A rigid shell holds a powered brace to the upper arm. Just above the elbow, something soft must lie between shell and arm.

- The shell's inside is 101.2 mm in diameter there and wraps 67° to each side of the back of the arm.
- The arm is about 95 mm across.
- A strap 38 mm wide pulls the arm into the shell at this level. The part must spread its pull over the same width.
- The shell has an opening 26 mm wide and 28 mm high under the strap, which the part has to cover. It is centred on the strap's width, 36° round from the back of the arm.
- At the drive's peak the arm presses on it with 122 N, straight back.
- Worn on skin or a thin sleeve, indoors, for daily exercise.
- 30 a year.

Between a 101.2 mm shell and a 95 mm arm there is room for 3 mm, so the pad is 3 mm foam. It is cut flat by laser, which needs no tool, and bent into the shell by hand; the strip is about 106 mm long.

It is as wide as the strap, 38 mm, so the pull lands on foam over its whole width. It reaches 62° to each side, which leaves 4.4 mm of bare shell at each edge to place it by. Seen from the back the pad measures 84 × 38 mm, but the opening leaves 21 × 28 mm of that without shell behind it. At the peak the arm's 122 N therefore rests on some 2600 mm², or 47 kPa. The pad has no holes, so it bridges the shell's opening and keeps that edge off the skin.

CAD program (build123d, mm):

```python
"""Lower pad."""

import math
from build123d import *

LOWER_R = 53
UPPER_R = 60
SHELL_WALL = 2.4
WEBBING, STRAP_T, FLAP_CORNER, FOAM = 38, 1.5, 12, 3
LOWER_FLAP, UPPER_FLAP = (86, 122), (86, 158)  # hook tabs, sewn under the ends of the loop straps
SHELL_PAD_WRAP = 62
CUFF_SCREWS_X = (118, 187)
BEAM_SCREW_Y = 9
REAR_CUFF = (94, 53)
FRONT_CUFF = (164, 49)
CUFF_W = 52
CUFF_WALL = 4
CUFF_WRAP = 112
CUFF_WEBBING = 50
FRONT_LINING_SHIFT = 2
LINING_HOLE = 9
CUFF_STRAP, CUFF_FLAP = (90, 236), (150, 270)  # loop and hook, each bonded to one end of the cuff; they lap across its mouth
PAD_T = 2
CRADLE_R = 9.25
CRADLE_LENGTH = 22
CRADLE_WRAP = 55
THUMB_R = 11
THUMB_WEBBING = 18
THUMB_FLAP = (155, 335)
THUMB_STRAP = (212, 380)


def polar(r, angle, centre=(0, 0)):
    return centre[0] + r * math.cos(math.radians(angle)), centre[1] + r * math.sin(math.radians(angle))


def sector(inner, outer, start, end, centre=(0, 0), round_ends=False):
    with BuildSketch() as sketch:
        with BuildLine():
            for r in (inner, outer):
                ThreePointArc(*(polar(r, a, centre) for a in (start, (start + end) / 2, end)))
            for a, out in ((start, -90), (end, 90)):
                if round_ends:
                    ThreePointArc(polar(inner, a, centre), polar((outer - inner) / 2, a + out, polar((inner + outer) / 2, a, centre)), polar(outer, a, centre))
                else:
                    Line(polar(inner, a, centre), polar(outer, a, centre))
        make_face()
    return sketch.sketch


def polygon(points, corner=0):
    turning = sum(a[0] * b[1] - a[1] * b[0] for a, b in zip(points, points[1:] + points[:1]))
    with BuildSketch() as sketch:
        Polygon(*(points if turning > 0 else points[::-1]), align=None)
        if corner:
            fillet(sketch.vertices(), corner)
    return sketch.sketch


def rectangle(x, y, corner=0):
    return polygon([(x[0], y[0]), (x[1], y[0]), (x[1], y[1]), (x[0], y[1])], corner)


def discs(d, points=((0, 0),)):
    with BuildSketch() as sketch:
        with Locations(*points):
            Circle(d / 2)
    return sketch.sketch


def slab(sketch, low, high, plane=Plane.XY, mode=Mode.ADD):
    """Extrudes a sketch between two heights over a plane."""
    extrude(plane.offset(low).location * sketch, high - low, dir=plane.z_dir, mode=mode)


def pocket(sketch, low, high, plane=Plane.XY):
    slab(sketch, low, high, plane, Mode.SUBTRACT)


def make_band(inner, thickness, wrap, width, corner=0, holes_z=None):
    """Webbing or foam laid round a limb; corner rounds its free end, and two holes at holes_z lay a cuff's screws bare."""
    with BuildPart() as band:
        slab(sector(inner, inner + thickness, *wrap), 0, width)
        if corner:
            r = inner + thickness / 2
            start = wrap[1] - math.degrees(corner / r)
            reach = r * math.sin(corner / r)
            outward = Plane((0, 0, 0), (*polar(1, start + 90), 0), (*polar(1, start), 0))
            with BuildSketch(mode=Mode.PRIVATE) as waste:
                add(rectangle((0, reach + 2), (-1, width + 1)))
                add(rectangle((-2 * corner, reach + 0.02), (0, width), corner), mode=Mode.SUBTRACT)
            pocket(waste.sketch, inner - 5, inner + 5, outward)
        for side in (-1, 1) if holes_z else ():
            pocket(discs(LINING_HOLE), inner - 2, inner + thickness + 1, Plane((0, 0, holes_z), z_dir=(*polar(1, side * math.degrees(math.asin(BEAM_SCREW_Y / inner))), 0)))
    return band.part


BANDS = {  # inner radius, thickness, from and to, width, corner, holes
    "lower_flap": (LOWER_R + STRAP_T, STRAP_T, LOWER_FLAP, WEBBING, FLAP_CORNER),
    "upper_flap": (UPPER_R + STRAP_T, STRAP_T, UPPER_FLAP, WEBBING, FLAP_CORNER),
    "lower_pad": (LOWER_R - SHELL_WALL - FOAM, FOAM, (-SHELL_PAD_WRAP, SHELL_PAD_WRAP), WEBBING),
    "upper_pad": (UPPER_R - SHELL_WALL - FOAM, FOAM, (-SHELL_PAD_WRAP, SHELL_PAD_WRAP), WEBBING),
    "rear_lining": (REAR_CUFF[1] - CUFF_WALL - FOAM, FOAM, (-CUFF_WRAP, CUFF_WRAP), CUFF_W, 0, CUFF_SCREWS_X[0] - REAR_CUFF[0]),
    "front_lining": (FRONT_CUFF[1] - CUFF_WALL - FOAM, FOAM, (-CUFF_WRAP, CUFF_WRAP), CUFF_W, 0, CUFF_SCREWS_X[1] - FRONT_CUFF[0] - FRONT_LINING_SHIFT),
    "rear_strap": (REAR_CUFF[1], STRAP_T, CUFF_STRAP, CUFF_WEBBING, FLAP_CORNER),
    "front_strap": (FRONT_CUFF[1], STRAP_T, CUFF_STRAP, CUFF_WEBBING, FLAP_CORNER),
    "rear_flap": (REAR_CUFF[1] - STRAP_T, STRAP_T, CUFF_FLAP, CUFF_WEBBING),
    "front_flap": (FRONT_CUFF[1] - STRAP_T, STRAP_T, CUFF_FLAP, CUFF_WEBBING),
    "cradle_pad": (CRADLE_R, PAD_T, (90 - CRADLE_WRAP, 90 + CRADLE_WRAP), CRADLE_LENGTH),
    "thumb_flap": (THUMB_R, STRAP_T, THUMB_FLAP, THUMB_WEBBING),
    "thumb_strap": (THUMB_R + STRAP_T, STRAP_T, THUMB_STRAP, THUMB_WEBBING),
}

result = make_band(*BANDS['lower_pad'])
```
